The folding arm of a quadcopter hangs on a 6 mm steel pin, and two of these pieces, one on each side of the arm's tongue, must hold it at any angle while its lock is open. The tongue is 14 mm thick with an 8.00 mm bore. 1 mm outside each of its sides stands a fixed face, one of anodised aluminium and one of stainless steel, and the fork's floor lies 7 mm from the pin's axis. The pin squeezes the stack with 4.5 kN, the arm's weight turns it with 3.2 N m, and in flight the pin is pulled sideways with 0.8 kN. It folds through 90° by hand at every job, often wet, and 800 are needed a year.

The pair must resist 3.2 N m with a margin, slide without galling, and also carry the pin. Phosphor bronze runs well against both steel and anodised aluminium, and it doesn't rust.

The flange is 13 mm across and 1 mm thick, which fills the gap and clears the fork's floor by 0.5 mm. Inside its broken edges it bears 4,500 N on 86 mm², or 52 MPa. At a mean radius of 4.75 mm and a friction coefficient of 0.15, two faces hold 6.4 N m, twice the need.

An 8.03 mm spigot is pressed into the tongue, so the washer turns with the arm and slips only on its outer face. The spigot is 6.5 mm long. Two of them line the 14 mm bore with 1 mm left between, and spread the pin's 0.8 kN at about 10 MPa. The bore is 6.03 mm. All of it is turned from bar, and the edges of the running face are broken 0.3 mm.

The part in CadQuery (millimetres):

```python
"""Friction washer."""

import cadquery as cq

EDGE_BREAK = 0.3
PIN_BORE = 6.03
FRICTION_D = 13
FRICTION_T = 1
FRICTION_SPIGOT = (8.03, 6.5)

FRICTION_SHANK = [
    (FRICTION_SPIGOT[0] / 2 - EDGE_BREAK, -FRICTION_SPIGOT[1]),
    (FRICTION_SPIGOT[0] / 2, EDGE_BREAK - FRICTION_SPIGOT[1]),
    (FRICTION_SPIGOT[0] / 2, 0),
    (FRICTION_D / 2, 0),
]

r, bore = FRICTION_D / 2, PIN_BORE / 2
face = [
    (r, FRICTION_T - EDGE_BREAK),
    (r - EDGE_BREAK, FRICTION_T),
    (bore + EDGE_BREAK, FRICTION_T),
    (bore, FRICTION_T - EDGE_BREAK),
]

result = (
    cq.Workplane("XZ")
    .polyline([*FRICTION_SHANK, *face, (bore, -FRICTION_SPIGOT[1])])
    .close()
    .revolve(360, (0, 0, 0), (0, 1, 0))
)
```
